Needed: the bottom half of a clamp that holds four quadcopter arms, 500 a year, at low cost. All positions are from the frame's centre.

- The arms lie on top, 7 mm wide, along the diagonals, and meet at the centre.
- M3 x 8 screws enter from below at (±17.1, ±17.1). Their tips must end flush with nuts whose tops are 6.5 mm above this plate's upper face.
- M2 screws enter from below at (±10, ±10).
- Thrust of 7 N, 82.5 mm out on each arm, presses each root down near the centre with 17 N.
- A battery strap passes on all four sides, from 11.5 mm out on each axis, over a length of 12 mm.
- Four screw heads, 4 mm wide, sit 18.03 mm out on the axes, just above this plate's level. A driver must reach them from below.
- A battery pad sticks to the middle of the underside, which must be flat.
- The plate must not conduct. It meets wet grass and grit.

The strap and the four screw heads claim the axes, and the arms need backing on the diagonals. That makes the plate a cross.

Its limbs are 7 mm wide, like the arms, and end in bosses of 4.5 mm radius round the M3 holes. The middle is a 22 mm square: it backs the four roots, gives the battery pad a flat face, and stops 0.5 mm short of the strap. Inner corners have 3 mm radii, which a router cuts easily and which spread the stress where limb meets square.

An 8 mm screw less 6.5 mm leaves 1.5 mm for the sheet.

Phenolic laminate insulates and is cheap. Drilling and routing it needs no dedicated tool at this volume. The holes are 3.2 mm for M3 and 2.2 mm for M2, each with a 0.3 mm lead-in on the underside, where the screws enter.

CAD program (CadQuery, mm):

```python
"""Lower plate."""

import math
import cadquery as cq

STACK_PITCH = 20  # 20 x 20 M2 board pattern, shared with the inner arm screws
CLAMP_PITCH = 34.2  # square of the outer arm screws
STACK_R = STACK_PITCH / math.sqrt(2)
CLAMP_R = CLAMP_PITCH / math.sqrt(2)
ARM_ANGLES = (45, 135, 225, 315)
M2_HOLE = 2.2  # ISO 273 fine
M3_HOLE = 3.2  # ISO 273 fine
LEAD_IN = 0.3  # on the side that a screw enters from
ARM_W = 7
ROOT_BOSS_R = 4.5  # round the outer screw
BLEND_R = 3
PLATE_T = 1.5
BRACE_W = 22  # square middle of the lower plate, inside the strap's way


def from_axis(edge):
    return math.hypot(edge.Center().x, edge.Center().y)


# A cross that backs the arms and leaves the strap's way and the four screw heads on the axes free
plate = cq.Workplane("XY").rect(BRACE_W, BRACE_W).extrude(PLATE_T)
for angle in ARM_ANGLES[:2]:
    arm = cq.Workplane("XY").rect(2 * CLAMP_R, ARM_W).extrude(PLATE_T)
    plate = plate.union(arm.rotate((0, 0, 0), (0, 0, 1), angle))

# Corners between the arms and the square middle
plate = plate.edges("|Z").filter(lambda e: from_axis(e) < STACK_R).fillet(BLEND_R)

bosses = (
    cq.Workplane("XY")
    .rarray(CLAMP_PITCH, CLAMP_PITCH, 2, 2)
    .circle(ROOT_BOSS_R)
    .extrude(PLATE_T)
)
plate = plate.union(bosses)

# Corners where the bosses run into the arms
plate = plate.edges("|Z").filter(lambda e: STACK_R < from_axis(e) < CLAMP_R).fillet(BLEND_R)

# Screws enter from below
for pitch, d in ((CLAMP_PITCH, M3_HOLE), (STACK_PITCH, M2_HOLE)):
    plate = (
        plate.faces("<Z")
        .workplane(origin=(0, 0, 0))
        .rarray(pitch, pitch, 2, 2)
        .cskHole(d, d + 2 * LEAD_IN, 90)
    )

result = plate
```
